The right front leg of a tiny running robot is driven by a folded linkage of stiff 0.1 mm faces. This piece is its core: it joins all the links and is the only thing that bends. 30 a year.

Distances are outward from the robot's centre plane; heights are from the spring's centre line.
- Hip: faces end at 6.05 and 7.65 mm; height −2.3 to 0.75; turns ±22°.
- Coupler's outer hinge: 6.65 to 7.75 mm; height −0.75 to 2.1; up to 18°.
- Coupler's inner hinge: 5.05 to 6.2 mm; same height; up to 21°.
- Square folds: leg to lever and lever to return link, both at 8.4 mm and 1.7 mm apart; input link to seat at 4.485 mm.
- Holes: 2.05 mm for the magnet, 1.2 mm behind the return link's plane at height 0; 1.05 mm for a press pin in the anchor, at 2.5 mm and height −0.6.

It runs at about 180 Hz, dry, near 25 °C. No play is allowed. The shop has common plastic films, but no polyimide.

Bending strain is thickness times angle over twice the free length, and that settles the film. In 0.05 mm PET the hip sees 0.05 × 0.384/(2 × 1.6) = 0.6% at 22°. The coupler's inner hinge is the worst, with 0.8% at 21°. PET springs back from about 1.2%; a 0.1 mm film would reach 1.6% there and take a set.

I make the whole core in one piece, so no hinge has a joint of its own. It is laser-cut flat to its final outline and folded three times, at a radius of 0.075 mm to its middle. In the hinges it keeps the full height, 3.05 mm at the hip and 2.85 mm at the coupler, which resists twist. The magnet's hole and the pin's hole go through it, so that the layers line up in the press. Its fatigue life at 180 Hz is still to be tested.

CAD program (CadQuery, mm):

```python
"""Right hip film."""

import math

import cadquery as cq

SHEET = 0.15
FACE = 0.1
FILM = 0.05
BOND = 0.01  # epoxy between core and face
LINK = FILM + 2 * (BOND + FACE)
CORNER_R = 0.1
TAB_PROUD, TAB_POINT, TAB_TIP = 0.05, 0.35, 0.2  # the lead-in of a pointed tab
BEAM = 0.1
BEAM_Y = 4.3
PAD_LENGTH = 2.6
MAGNET_X = 10.9
MAGNET_D = 2.0
MAGNET_SEAT = MAGNET_D + 0.05  # reamed, with the glue line
COIL_Y = 0.9
HIP_X, LEVER = 13.8, 1.7
LEVER_Y = 8.4
STRIP = 1.5  # height of the lever
INPUT_GAP, HIP_GAP = (5.05, 6.2), (6.05, 7.65)
INPUT_HINGE_Y, HIP_Y = (sum(gap) / 2 for gap in (INPUT_GAP, HIP_GAP))
COUPLER_TOP, LAND_Y = 2.1, 8.15  # tall flexures, and a hip that reaches down to the thigh, so that the leg doesn't twist on PET
ANCHOR_TAB, ANCHOR_TAB_Z = 1.0, -1.4
ANCHOR_PIN, ANCHOR_PIN_AT = 1.05, (2.5, -0.6)  # with the magnet's seat, it holds the three layers in line in the press
FOLD_R = 0.075  # to the middle of the film
SEAT_HEIGHT = 2.7  # the end of the strip that lies on the beam's pad
RETURN_X = HIP_X - LEVER
SEAT_Y = BEAM_Y + BEAM / 2 + LINK / 2
LUG_REACH, LUG_WIDTH, LUG_BOTTOM = 2.4, 0.6, -2.85
HEEL_BOTTOM, HEEL_TOP = 0.95, 1.4
HEEL_GAP = 0.02  # set by a feeler as the stop is glued; the stop's edge is straight, so the heel clears it all through the swing
STOP_Y = 5.85
SHELF_Y, SHELF_TOP = 5.5, 1.1  # of the anchor, on which the stop lies
THIGH_TOP, THIGH_BOTTOM = -1.15, -2.3
SHIN_Y, SHIN_WIDTH, FRONT_SOLE = 11.2, 0.95, -8.7


def make_anchor(end):
    """Lies on the front plate and stops against the coil plate with its tab in the notch; its shelf carries the hip stop."""
    shoulder_y = COIL_Y - SHEET - TAB_PROUD
    tip_y = shoulder_y - TAB_POINT
    return (
        cq.Workplane("YZ", origin=(HIP_X - FILM / 2, 0, 0))
        .polyline([
            (COIL_Y, THIGH_BOTTOM), (end, THIGH_BOTTOM), (end, STRIP / 2),
            (SHELF_Y, STRIP / 2), (SHELF_Y, SHELF_TOP), (COIL_Y, SHELF_TOP),
            (COIL_Y, ANCHOR_TAB_Z + ANCHOR_TAB / 2), (shoulder_y, ANCHOR_TAB_Z + ANCHOR_TAB / 2),
            (tip_y, ANCHOR_TAB_Z + TAB_TIP / 2), (tip_y, ANCHOR_TAB_Z - TAB_TIP / 2),
            (shoulder_y, ANCHOR_TAB_Z - ANCHOR_TAB / 2), (COIL_Y, ANCHOR_TAB_Z - ANCHOR_TAB / 2),
        ])
        .close()
        .moveTo(*ANCHOR_PIN_AT)
        .circle(ANCHOR_PIN / 2)
        .extrude(FILM)
    )


def make_leg():
    """The leg link with its heel, step, thigh, stop lug and shin."""
    heel, start, fold, outer = STOP_Y + HEEL_GAP, HIP_GAP[1], LEVER_Y - FOLD_R, SHIN_Y + SHIN_WIDTH
    lug_out = HIP_Y + LUG_REACH
    lug_in = lug_out - LUG_WIDTH
    inside_corners = [(lug_in, THIGH_BOTTOM), (lug_out, THIGH_BOTTOM), (SHIN_Y, THIGH_BOTTOM), (fold, THIGH_TOP), (start, HEEL_BOTTOM)]

    def at_inside_corner(edge):
        center = edge.Center()
        return any(math.dist((center.y, center.z), corner) < 1e-3 for corner in inside_corners)

    return (
        cq.Workplane("YZ", origin=(HIP_X - FILM / 2, 0, 0))
        .polyline([
            (heel, HEEL_TOP), (heel, HEEL_BOTTOM), (start, HEEL_BOTTOM), (start, THIGH_BOTTOM),
            (lug_in, THIGH_BOTTOM), (lug_in, LUG_BOTTOM), (lug_out, LUG_BOTTOM), (lug_out, THIGH_BOTTOM), (SHIN_Y, THIGH_BOTTOM),
            (SHIN_Y, FRONT_SOLE), (outer, FRONT_SOLE), (outer, THIGH_TOP), (fold, THIGH_TOP), (fold, STRIP / 2), (LAND_Y, HEEL_TOP),
        ])
        .close()
        .extrude(FILM)
        .edges("|X")
        .filter(at_inside_corner)
        .fillet(CORNER_R)
    )


def make_return(start):
    """Widens from the lever's height to the coupler's."""
    fold = LEVER_Y - FOLD_R
    return (
        cq.Workplane("YZ", origin=(RETURN_X - FILM / 2, 0, 0))
        .polyline([(start, -STRIP / 2), (fold, -STRIP / 2), (fold, STRIP / 2), (LAND_Y, COUPLER_TOP), (start, COUPLER_TOP)])
        .close()
        .extrude(FILM)
    )


def make_seat():
    """The end of the linkage, which the magnet locates on the beam's pad."""
    rear, fold, half = MAGNET_X - PAD_LENGTH / 2, RETURN_X - FOLD_R, SEAT_HEIGHT / 2
    return (
        cq.Workplane("XZ", origin=(0, SEAT_Y + FILM / 2, 0))
        .polyline([(rear, -half), (fold, -half), (fold, COUPLER_TOP), (MAGNET_X, COUPLER_TOP), (rear, half)])
        .close()
        .moveTo(MAGNET_X, 0)
        .circle(MAGNET_SEAT / 2)
        .extrude(FILM)
    )


def make_round_lever(start):
    half = FILM / 2
    fold_y, hip_fold, return_fold = LEVER_Y - FOLD_R, HIP_X - FOLD_R, RETURN_X + FOLD_R
    return (
        cq.Workplane("XY", origin=(0, 0, -STRIP / 2))
        .moveTo(HIP_X + half, start)
        .lineTo(HIP_X + half, fold_y)
        .tangentArcPoint((hip_fold, LEVER_Y + half), relative=False)
        .lineTo(return_fold, LEVER_Y + half)
        .tangentArcPoint((RETURN_X - half, fold_y), relative=False)
        .lineTo(RETURN_X - half, start)
        .lineTo(RETURN_X + half, start)
        .lineTo(RETURN_X + half, fold_y)
        .tangentArcPoint((return_fold, LEVER_Y - half), relative=False)
        .lineTo(hip_fold, LEVER_Y - half)
        .tangentArcPoint((HIP_X - half, fold_y), relative=False)
        .lineTo(HIP_X - half, start)
        .close()
        .extrude(STRIP)
    )


def make_onto_seat():
    half = FILM / 2
    fold_x, fold_y, end = RETURN_X - FOLD_R, SEAT_Y + FOLD_R, RETURN_X - 2 * FOLD_R
    return (
        cq.Workplane("XY", origin=(0, 0, -STRIP / 2))
        .moveTo(RETURN_X + half, INPUT_HINGE_Y)
        .lineTo(RETURN_X + half, fold_y)
        .tangentArcPoint((fold_x, SEAT_Y - half), relative=False)
        .lineTo(end, SEAT_Y - half)
        .lineTo(end, SEAT_Y + half)
        .lineTo(fold_x, SEAT_Y + half)
        .tangentArcPoint((RETURN_X - half, fold_y), relative=False)
        .lineTo(RETURN_X - half, INPUT_HINGE_Y)
        .close()
        .extrude(STRIP / 2 + COUPLER_TOP)
    )


def make_left_hip_film():
    """Core of the whole linkage, from anchor to seat; it bends in the gaps at the hip and at both ends of the coupler."""
    leg_y = HIP_GAP[1]
    return (
        make_round_lever(leg_y)
        .union(make_leg())
        .union(make_anchor(leg_y))
        .union(make_return(INPUT_HINGE_Y))
        .union(make_onto_seat())
        .union(make_seat())
    )


result = make_left_hip_film().mirror("XZ")
```
